One of two upright plates that carry a belt reduction, 200 a year. Heights count from its lower edge, y from its centre line.

- A 12 mm shaft at 89.5, in a 32 × 10 mm bearing fitted from outside; a circlip on the shaft holds it there.
- The motor pulley's free end at 191.5, in the same bearing, fitted from inside, with no circlip. It must line up with the gearhead in the other plate.
- Three round spacers to the other plate, at 224 (y = ±20) and 155 (y = 0), with 9.98 mm spigots 3 mm long and M6 threads.
- An angle foot on the outside, 40 mm high, with M5 screws at 20 (y = ±15) and a 4 mm pin at 31 (y = −5). It must come off again.

The belt pulls the two axes together with about 440 N, up to two thirds of it on this plate.

About 300 N is little for a plate, so the bearings' width sets the thickness. It is 234 mm of 60 × 10 mm flat bar in 6061-T6, sawn, then bored and anodised.

The lower seat is 9 mm deep from outside, against a 1 mm shoulder. The upper one is 8.5 mm deep from inside; no circlip helps there, so its shoulder is 1.5 mm.

The spacers put the upper bearing on the gearhead's axis. Their seats are bored in the same set-up as that bearing's. The two at the top are 10 mm and locate. The third is 10.2 mm, because a third close fit would fight the other two. All three are 3.5 mm deep, so the spacers' shoulders bear and not their tips.

The foot's screws thread into the plate, and its pin is pressed 5 mm deep. A small notch in the edge at 29 mm lets a lever part the pinned foot from the plate.

The model, in FreeCAD:

```python
"""Bearing plate. Its height runs along x from the lower edge; its outer face is z = 0, its inner face z = -10."""

import FreeCAD as App
import Part
from FreeCAD import Vector

LEAD = 0.5  # lead-in chamfer
CLEAR = {4: 4.5, 5: 5.5, 6: 6.6}  # ISO 273 clearance holes
DOWEL_TIGHT = 3.98
DOWEL_DRILL = 3.8
FLAT_W, FLAT_T = 60, 10  # the bar of all plates
SHAFT_H = 90
SEAT_D, SHOULDER_T, SHOULDER_D = 31.99, 1, 29  # 32 M7
KEEPER_T, KEEPER_CHAMFER = 1.5, 1  # a shoulder on the side where no circlip keeps the bearing
PAIR_Y = 20  # the upper two spacers, each side of the centre line
PLATE_L = 234
CENTRES = 102  # the 380 mm belt goes on with 1.1 mm to spare, which a roller on the other plate takes up
SHIM_T = 0.5  # a shim under the plate, picked from 0.3 to 0.8 to set the shaft's height; SHAFT_H counts from beneath it
SEAT_H = SHAFT_H - SHIM_T  # heights on the plates count from the shims
MOTOR_H = SEAT_H + CENTRES
SPACERS = [(224, -PAIR_Y), (224, PAIR_Y), (155, 0)]
SPIGOT_DEEP = 3.5
SPIGOT_SEATS = (10, 10, 10.2)  # the upper two, H7, put the upper bearing on the gearhead's axis
ANGLE_SCREWS = [(20, -15), (20, 15)]  # height, y
ANGLE_DOWEL, ANGLE_DOWEL_DEEP = (31, -5), 6
PRY_D = 4
PRY_L = 5
FOOT_PRY_H = 29


def lead_in(d):
    """Chamfers the mouth of a bore."""
    return Part.makeCone(d / 2, d / 2 + LEAD, LEAD, Vector(0, 0, -LEAD))


def bore(d, depth):
    return Part.makeCylinder(d / 2, depth, Vector(0, 0, -depth))


def seat(d, depth):
    return bore(d, depth).fuse(lead_in(d))


def bearing_seat(shoulder=SHOULDER_T):
    return seat(SEAT_D, FLAT_T - shoulder).fuse(bore(SHOULDER_D, FLAT_T))


def keeper_seat():
    chamfer = Part.makeCone(
        SHOULDER_D / 2 + KEEPER_CHAMFER, SHOULDER_D / 2, KEEPER_CHAMFER, Vector(0, 0, -FLAT_T)
    )
    return bearing_seat(KEEPER_T).fuse(chamfer)


def from_outer(tool, height, y):
    return tool.translated(Vector(height, y, 0))


def from_inner(tool, height, y):
    turn = App.Rotation(Vector(1, 0, 0), 180)
    return tool.transformed(App.Placement(Vector(height, y, -FLAT_T), turn).toMatrix())


def flat_bar(length):
    return Part.makeBox(length, FLAT_W, FLAT_T, Vector(0, -FLAT_W / 2, -FLAT_T))


def plate_blank():
    blank = flat_bar(PLATE_L)
    blank = blank.cut(from_outer(bearing_seat(), SEAT_H, 0))
    for at, d in zip(SPACERS, SPIGOT_SEATS):
        blank = blank.cut(from_inner(seat(d, SPIGOT_DEEP), *at))
    for at in ANGLE_SCREWS:
        blank = blank.cut(from_outer(bore(5, FLAT_T), *at))
    blank = blank.cut(from_outer(bore(DOWEL_TIGHT, ANGLE_DOWEL_DEEP), *ANGLE_DOWEL))
    blank = blank.cut(from_outer(bore(DOWEL_DRILL, ANGLE_DOWEL_DEEP + 1), *ANGLE_DOWEL))
    return blank


def pry_notch(body, height, side):
    start = Vector(height, side * (FLAT_W / 2 - PRY_L), 0)
    out = Vector(0, side, 0)
    body = body.cut(Part.makeCylinder(PRY_D / 2, PRY_L, start, out))
    # half a ball rounds the inner end
    return body.cut(Part.makeSphere(PRY_D / 2, start, out, -90, 0, 360))


plate = plate_blank()
plate = pry_notch(plate, FOOT_PRY_H, -1)
plate = plate.cut(from_inner(keeper_seat(), MOTOR_H, 0))
for at in SPACERS:
    plate = plate.cut(from_outer(bore(CLEAR[6], FLAT_T), *at))

result = plate.removeSplitter()
Part.show(result)
```
